- Carries a rear castor behind the end of a frame leg on a patient-lifting aid.
- Datum: the castor's stem axis, at the height of its seat.
- Leg: a steel tube 30 wide that ends 83 in front of the axis. Its top is level with the datum and is flat over 22 between the rounded corners.
- Castor: M12 stem, 12 long, seating from below. The wheel touches the floor up to 19 from the axis, in any direction.
- Load: 610 N upward at the wheel.
- Room under the cover: 13 above the datum, 18 to each side and 17 behind the axis.
- 40 a year. Floors are mopped.

There are only 13 mm above the seat, so the castor hangs from a flat plate laid on top of the leg.

At the tube's end the moment is 610 N × (83 + 19) mm = 62 Nm. The plate is 22 wide there, which matches the tube's flat and leaves its rounded corners free for a fillet weld along each side. At 12 thick that section sees 118 MPa, a third of what S355 yields at. The same 12 gives the stem a thread as long as itself, so no nut is needed in the shallow room above.

The plate laps the tube by 48 for the welds. Behind the tube it widens to 30 round the M12 thread and ends in a rounded tip 15 behind the axis. It is laser-cut from plate, then tapped. Being symmetrical, it serves both legs.

The part in FreeCAD (millimetres):

```python
"""Tip plate."""

import FreeCAD as App
import Part
from FreeCAD import Vector

TUBE_END = 688
TIP_T = 12
REAR_CASTOR = dict(x=771, stem=12)

root = TUBE_END - REAR_CASTOR["x"]
half = [(root - 48, 11, 3), (root, 11, 0), (root + 20, 15, 20), (15, 15, 14)]  # x, y, corner radius

points = [Vector(x, -y, 0) for x, y, r in half] + [Vector(x, y, 0) for x, y, r in half[::-1]]
plate = Part.Face(Part.makePolygon(points + points[:1])).extrude(Vector(0, 0, TIP_T))

for x, y, r in half:
    if r:
        corners = [
            e for e in plate.Edges
            if abs(e.BoundBox.ZLength - TIP_T) < 1e-3
            and abs(e.CenterOfMass.x - x) < 1e-3
            and abs(abs(e.CenterOfMass.y) - y) < 1e-3
        ]
        plate = plate.makeFillet(r, corners)

plate = plate.cut(Part.makeCylinder(REAR_CASTOR["stem"] / 2, TIP_T))  # M12

result = plate
Part.show(result)
```
